This body holds a dry scroll pump's motor, shaft and scrolls in line and encloses the vacuum. Datum: shaft axis; x forward, y sideways, z up (mm).
- Rear cover: x=12, spigot 122, M5 at y±66, z±46.5.
- Stator: diameter 120.08, shrunk into a 120 bore, x=70–110.
- Main bearing: diameter 55, x=199–218, M58×1.5 lock ring behind; thrust 1,000 N forward, reversing at start.
- Bellows flange: x=160, bore 69, O-ring 106.5–113, six M5 on radius 39.5, one uppermost; pin 6 at y=46.
- Fixed scroll: x=307, O-ring 198–205, M8 at y±69.1, z±82.35, dowels 8 at z±107.5.
- Orbiting plate: sweeps radius 96.
- Inlet: M24×1.5, upward at (245, −50, 101).
- Handle: M6 at (48, 0, 84) and (260, 0, 106), 780 N upward.
- Base: M6 at x=84/204, y±54.5, z=−80; motor leads at (144, −33.5).
- Fan air enters at the rim.
- Leak under 1e-5 mbar l/s.
- 3,000 a year; at most four tool slides.

One body has to keep stator, bearing, cover and fixed scroll in line and hold vacuum. I die-cast it in A380 and machine only seats, joint faces and holes. Every cored shape draws along one of six square directions, so two die halves and four slides make it.

A 5 mm bulkhead parts motor from vacuum. From it a hub of about 33 mm radius reaches forward inside the bellows and holds the main bearing near the scroll. The hub's 4 mm lip takes the forward thrust: 1,000 / (π × 55 × 4) = 1.4 MPa in shear. Ahead of the bulkhead the chamber flares to just over 98 mm radius, 2.4 mm clear of the orbiting plate.

The barrel is 4 mm thick round the stator. Sixteen side fins help shed the motor's heat. Fan air passes the rim through four slots outside the O-ring, along top and underside. The bare casting is a vacuum wall, so it must be impregnated against pores.

The model, in CadQuery:

```python
"""Housing."""

from math import cos, radians, sin, tan
import cadquery as cq


def polar(r, angles):
    return [(r * cos(radians(a)), r * sin(radians(a))) for a in angles]


PITCHES = {3: 0.5, 4: 0.7, 5: 0.8, 6: 1, 8: 1.25, 24: 1.5, 58: 1.5}
DRAFT, STOCK = 1.5, 0.6  # die castings
SPIGOT_SLIP = 0.1
PRESS = 0.05  # the bearings' outer rings are shrunk in and stay tight when hot; the aluminium gives, so they lose only 0.02 of their extra play
PIN_PRESS = 0.03
PIN_SLIP = 0.03
PEDESTAL_H = 80
REAR, FLANGE_T, STEP_X, FLARE_X, RIM_X, FACE = 12, 6, 152, 218, 283, 307
MOTOR_R, BODY_R, RIM_R, CHEEK_R, CHEEK_ANGLE = 64, 70.5, 115, 112.5, 36
SIDE_FINS, FIN_T = (14, 27, 40, 53), 3.6
SIDE_FIN = [(REAR + 2, 30), (REAR + 2, 72), (60, 72), (84, 82), (266, 82), (266, 30)]
TOP_FINS, FIN_RISE = ((40, 99), (55, 80)), 17  # y, top
REAR_FLANGE = [(42, 83), (44, 58), (73, 56), (73, -56), (44, -58), (42, -78)]
PEDESTAL_X, PEDESTAL_L, PEDESTAL_W = 60, 225, 126
OUTLET_W, OUTLET_H = 70, 9  # air that has passed under the motor leaves the pedestal here
INLET, INLET_Z, INLET_BOSS_D = (245, -50), 101, 35
HANDLE_SEATS = ((48, 84), (260, 106))  # x, z
COVER_SCREWS = [(y, z) for y in (-66, 66) for z in (-46.5, 46.5)]
BASE_SCREWS = [(x, y) for x in (84, 204) for y in (-54.5, 54.5)]
LEAD_HOLE, LEAD_HOLE_D = (144, -33.5), 12
SPIGOT_D = 122
SPIGOT_L = 4
CHAMBER_R = 98
BULKHEAD, BULKHEAD_T, HUB_END, HUB_R = 160, 5, 222, 33
BOLT_R, DOWEL_D = 107.5, 8
SCROLL_SCREWS, DOWELS = polar(BOLT_R, (50, 130, 230, 310)), polar(BOLT_R, (90, 270))
RIM_POCKETS = [(106.4, 7, -44.5, 89), (106.4, 7, 135.5, 89)]  # r, width, start, arc
AIR_SLOTS = [(108, 8, start, 29) for start in (55.5, 95.5, 235.5, 275.5)]  # cooling air passes the rim here, outside the fixed scroll
PORT_RING = (26.5, 1.8, 26.8, 2.4, 1.35)
PORT_M = 24
PORT_L = 11
PORT_DEPTH = 16
PORT_BORE = 19
RELIEF_L = 3
MAIN_BEARING = (30, 55, 19)
NIP = 0.3  # the main bearing stands out of its seat, so that the lock ring clamps even the narrowest
LOCK_RING_M = 58
LOCK_RING_L = 10
MAIN_BEARING_X = 199
MAIN_SEAT_X = MAIN_BEARING_X + NIP
MOTOR_X = 70
MOTOR_L = 40
STATOR_D = 120
STATOR_BORE = 88
STATOR_SCREW, STATOR_BOSS_Z = (MOTOR_X + MOTOR_L / 2, 0), -70  # locks the stator when heat eases its shrink fit
REAR_COLLAR_BORE = 69
REAR_COLLAR_SCREWS = polar(39.5, range(30, 360, 60))
REAR_PILOT_D = REAR_COLLAR_BORE - SPIGOT_SLIP
REAR_PIN = (46, 0)
CLOCK_PIN_D = 6


def spin_x(outline, start=0, arc=360):
    """Revolves (x, r) about x."""
    solid = cq.Workplane("XY").polyline(outline).close().revolve(arc, (0, 0, 0), (1, 0, 0))
    return solid.rotate((0, 0, 0), (1, 0, 0), start)


def posts(plane, places, d, height, taper=0):
    """Round bosses that rise from the plane."""
    if taper:
        post = cq.Solid.makeCone(d / 2, d / 2 - height * tan(radians(taper)), height)
    else:
        post = cq.Solid.makeCylinder(d / 2, height)
    return cq.Workplane(plane).pushPoints(places).eachpoint(lambda loc: post.moved(loc), True)


def holes(plane, places, d, depth):
    """Holes sunk into the face that the plane lies on."""
    return posts(plane, places, d, depth).translate(plane.zDir * -depth)


def cored(plane, places, d, depth):
    return posts(plane, places, d, depth, -1.1).translate(plane.zDir * -depth)


def tapped(plane, places, m, depth):
    return holes(plane, places, m, depth).add(holes(plane, places, m - PITCHES[m], depth + 2 * PITCHES[m]))


def pad(plane, at, size, radius, height, taper):
    """A block with round corners that rises from the plane."""
    outline = cq.Sketch().rect(*size).vertices().fillet(radius)
    return cq.Workplane(plane).pushPoints([at]).placeSketch(outline).extrude(height, taper=taper)


def ring_groove(plane, ring):
    inside, width, depth = ring[2:]
    return cq.Workplane(plane).circle(inside / 2 + width).circle(inside / 2).extrude(-depth)


def port_seat(plane):
    return (
        ring_groove(plane, PORT_RING)
        .add(holes(plane, [(0, 0)], PORT_M, PORT_L + 2.5))
        .add(holes(plane, [(0, 0)], PORT_M - PITCHES[PORT_M], PORT_DEPTH))
    )


def top(z):
    return cq.Plane((0, 0, z), (1, 0, 0), (0, 0, 1))


def under(z):
    """A face that looks down; its y runs the other way."""
    return cq.Plane((0, 0, z), (1, 0, 0), (0, 0, -1))


def ahead(x):
    """A face that looks along x."""
    return cq.Plane((x, 0, 0), (0, 1, 0), (1, 0, 0))


def fin(outline):
    """A fin that thins toward its rounded crest at +y."""
    crest = max(y for _, y in outline)
    root = FIN_T / 2 + crest * tan(radians(DRAFT))
    wedge = (
        cq.Workplane("YZ")
        .polyline([(0, -root), (crest + 1, -FIN_T / 2), (crest + 1, FIN_T / 2), (0, root)])
        .close()
        .extrude(FACE)
    )
    return (
        cq.Workplane(top(-root))
        .polyline(outline)
        .close()
        .extrude(2 * root)
        .intersect(wedge)
        .edges()
        .filter(lambda e: abs(e.tangentAt(0).x) > 0.5 and e.Center().y > outline[0][1] + 1)
        .fillet(1.2)
    )


def motor_room():
    seat, stator, shoulder = MAIN_BEARING[1] / 2, STATOR_D / 2, MOTOR_X + MOTOR_L - STOCK
    wall, ring, lip = BULKHEAD - BULKHEAD_T - STOCK, MAIN_BEARING_X - LOCK_RING_L, MAIN_BEARING_X + MAIN_BEARING[2] - STOCK
    # as cast
    return spin_x([(0, 0), (0, stator + 0.9), (MOTOR_X - 20, stator + 0.15), (MOTOR_X - 18, stator - 0.25), (shoulder, stator - 1.1), (wall - 1, stator - 1.9),
                   (wall, stator - 3), (wall, seat + 4), (wall + 2, seat + 2.7), (ring - 2, seat + 2), (ring, seat - 0.2),
                   (lip, seat - 0.9), (lip, seat - 3.8), (HUB_END, seat - 4), (HUB_END, 0)])


def vacuum_chamber():
    floor, front, pilot = BULKHEAD + STOCK, FACE + STOCK, REAR_PILOT_D / 2
    # as cast; the hub's nose leads the bellows flange onto its pilot
    room = spin_x([(front, 0), (HUB_END, 0), (HUB_END, HUB_R - 3.5), (HUB_END - 3.5, HUB_R), (floor + 10, pilot - 0.3), (floor + 7, pilot + 0.4), (floor, pilot + STOCK),
                   (floor, 58), (floor - 2.6, 60), (floor - 2.6, BODY_R - 5.5), (floor - 1.6, BODY_R - 4.5), (FLARE_X + 1, BODY_R - 3.3), (RIM_X - 20, CHAMBER_R),
                   (front, CHAMBER_R + 0.5)])
    x, z = HANDLE_SEATS[1]
    return room.cut(pad(ahead(x - 13), (0, z - 6), (13, 22), 3, 19.5, DRAFT))  # keeps the handle's screw hole blind


def rim_slots(slots, depth):
    """Arc slots with round ends that widen toward the rim's face."""
    floor, front = FACE + STOCK - depth, FACE + STOCK
    tool = cq.Workplane("XY")
    for r, width, start, arc in slots:
        wide = width / 2
        narrow = wide - depth * tan(radians(1.2))
        tool = tool.union(spin_x([(floor, r - narrow), (front, r - wide), (front, r + wide), (floor, r + narrow)], start, arc))
        for angle, way in ((start, -1), (start + arc, 1)):
            end = (
                cq.Workplane("XY")
                .polyline([(floor, r), (front, r), (front, r + wide), (floor, r + narrow)])
                .close()
                .revolve(180, (0, r, 0), (way, r, 0))
                .rotate((0, 0, 0), (1, 0, 0), angle)
            )
            tool = tool.union(end)
    return tool


def housing_casting():
    back, front = REAR - STOCK, FACE + STOCK
    # hollow pedestal
    middle = (PEDESTAL_X + PEDESTAL_L / 2, 0)
    part = (
        pad(under(-SIDE_FINS[-1]), middle, (PEDESTAL_L, PEDESTAL_W), 24, PEDESTAL_H - SIDE_FINS[-1] - 0.3, DRAFT)
        .cut(pad(top(-PEDESTAL_H), middle, (PEDESTAL_L - 8, PEDESTAL_W - 8), 20, PEDESTAL_H, 2))
        .cut(pad(top(-PEDESTAL_H), (PEDESTAL_X + 2, 0), (16, OUTLET_W), 2, OUTLET_H, 5))
        .union(posts(under(-SIDE_FINS[-1]), BASE_SCREWS, 13, PEDESTAL_H - SIDE_FINS[-1] + STOCK, 2))
    )
    # rear flange
    flange = (
        cq.Workplane(ahead(back))
        .polyline(REAR_FLANGE[::-1] + [(-y, z) for y, z in REAR_FLANGE])
        .close()
        .extrude(2 * FLANGE_T)
        .edges("|X")
        .fillet(4)
        .intersect(spin_x([(0, 0), (0, 100), (REAR + FLANGE_T - 0.6, 100), (REAR + FLANGE_T + 2, 0)]))
    )
    part = part.union(flange)
    # barrel and flare, with a shallow cheek on each side of the rim
    part = part.union(spin_x([(back, 0), (back, MOTOR_R), (STEP_X, MOTOR_R), (STEP_X + 4, BODY_R), (FLARE_X, BODY_R), (RIM_X, RIM_R), (front, RIM_R), (front, 0)]))
    for side in (0, 180):
        part = part.cut(spin_x([(FLARE_X, CHEEK_R), (FLARE_X, 120), (front, 120), (front, CHEEK_R)], side - CHEEK_ANGLE, 2 * CHEEK_ANGLE))
    # fins
    for side in (0, 180):
        side_fin = fin(SIDE_FIN).rotate((0, 0, 0), (1, 0, 0), side)
        for z in SIDE_FINS:
            for way in (-1, 1):
                part = part.union(side_fin.translate((0, 0, way * z)))
    for y, z in TOP_FINS:
        top_fin = fin([(REAR + 2, 52), (REAR + 2, z - FIN_RISE), (64, z - FIN_RISE), (90, z), (INLET[0], z), (INLET[0] + 20, 52)])
        top_fin = top_fin.rotate((0, 0, 0), (1, 0, 0), 90)
        part = part.union(top_fin.translate((0, y, 0))).union(top_fin.translate((0, -y, 0)))
    low_fin = fin([(REAR + 2, 52), (REAR + 2, 76), (PEDESTAL_X + 2, 76), (PEDESTAL_X + 2, 52)])
    low_fin = low_fin.rotate((0, 0, 0), (1, 0, 0), -90)
    for y in (TOP_FINS[0][0], -TOP_FINS[0][0]):
        part = part.union(low_fin.translate((0, y, 0)))
    # bosses for the stator screw, the inlet and the handle
    part = part.union(posts(under(STATOR_BOSS_Z + 8), [STATOR_SCREW], 12.5, 8, DRAFT))
    part = part.union(posts(top(SIDE_FINS[-1]), [INLET], INLET_BOSS_D + 2, INLET_Z - SIDE_FINS[-1] + STOCK, 1.2))
    for x, z in HANDLE_SEATS:
        part = part.union(posts(top(z - 22), [(x, 0)], 13, 22 + STOCK, DRAFT))
    part = part.cut(motor_room()).cut(vacuum_chamber())
    pockets = rim_slots(RIM_POCKETS, 35).intersect(
        spin_x([(FLARE_X + 5, 0), (FLARE_X + 5, BODY_R), (RIM_X + 5, RIM_R), (front, RIM_R), (front, 0)])
    )
    part = part.cut(pockets).cut(rim_slots(AIR_SLOTS, 43.5))
    # cored holes
    inlet_core = (
        cq.Workplane("XZ")
        .polyline([(0, -50), (PORT_BORE / 2, -50), (10.7, 1), (0, 1)])
        .close()
        .revolve(360, (0, 0, 0), (0, 1, 0))
        .translate((*INLET, INLET_Z))
    )
    part = (
        part.cut(inlet_core)
        .cut(cored(ahead(front), SCROLL_SCREWS + DOWELS, 5.2, 29.5))
        .cut(cored(under(STATOR_BOSS_Z), [STATOR_SCREW], 3.8, 8))
        .cut(cored(under(-PEDESTAL_H - STOCK), BASE_SCREWS, 3.8, 22))
    )
    for (x, z), depth in zip(HANDLE_SEATS, (19, 14)):
        part = part.cut(cored(top(z + STOCK), [(x, 0)], 3.8, depth))
    return part.cut(posts(top(-PEDESTAL_H), [LEAD_HOLE], LEAD_HOLE_D + 2, 45, 2))


front, back = ahead(FACE), cq.Plane((REAR, 0, 0), (0, 1, 0), (-1, 0, 0))
part = housing_casting().intersect(cq.Workplane(ahead(REAR)).rect(300, 300).extrude(FACE - REAR))
for d, x in ((SPIGOT_D, REAR + SPIGOT_L + 1), (STATOR_D, MOTOR_X + MOTOR_L), (STATOR_BORE + 2, BULKHEAD - BULKHEAD_T),
             (LOCK_RING_M, MAIN_SEAT_X), (MAIN_BEARING[1] - PRESS, MAIN_BEARING_X + MAIN_BEARING[2])):
    part = part.cut(holes(back, [(0, 0)], d, x - REAR))
part = (
    part.cut(holes(ahead(MAIN_SEAT_X), [(0, 0)], LOCK_RING_M + 0.5, RELIEF_L))
    .cut(holes(under(STATOR_BOSS_Z), [STATOR_SCREW], 6, 12))
    .cut(holes(back, COVER_SCREWS, 5, FLANGE_T + 1))
    .cut(spin_x([(BULKHEAD, REAR_PILOT_D / 2), (BULKHEAD, 63), (BULKHEAD + 12, 63), (BULKHEAD + 12, REAR_PILOT_D / 2)]))
    .cut(holes(ahead(BULKHEAD), REAR_COLLAR_SCREWS, 5.5, BULKHEAD_T))
    .cut(holes(ahead(BULKHEAD), [REAR_PIN], CLOCK_PIN_D + PIN_SLIP, BULKHEAD_T + 1))
    .cut(tapped(front, SCROLL_SCREWS, 8, 16))
    .cut(holes(front, DOWELS, DOWEL_D - PIN_PRESS, 14))
)
inlet = cq.Plane((*INLET, INLET_Z), (1, 0, 0), (0, 0, 1))
part = part.cut(posts(inlet, [(0, 0)], INLET_BOSS_D + 2, 1)).cut(port_seat(inlet))
for x, z in HANDLE_SEATS:
    part = part.cut(posts(top(z), [(x, 0)], 16, 1)).cut(tapped(top(z), [(x, 0)], 6, 10))
part = part.cut(posts(under(-PEDESTAL_H), BASE_SCREWS, 16, 1)).cut(tapped(under(-PEDESTAL_H), BASE_SCREWS, 6, 14))

result = part
```
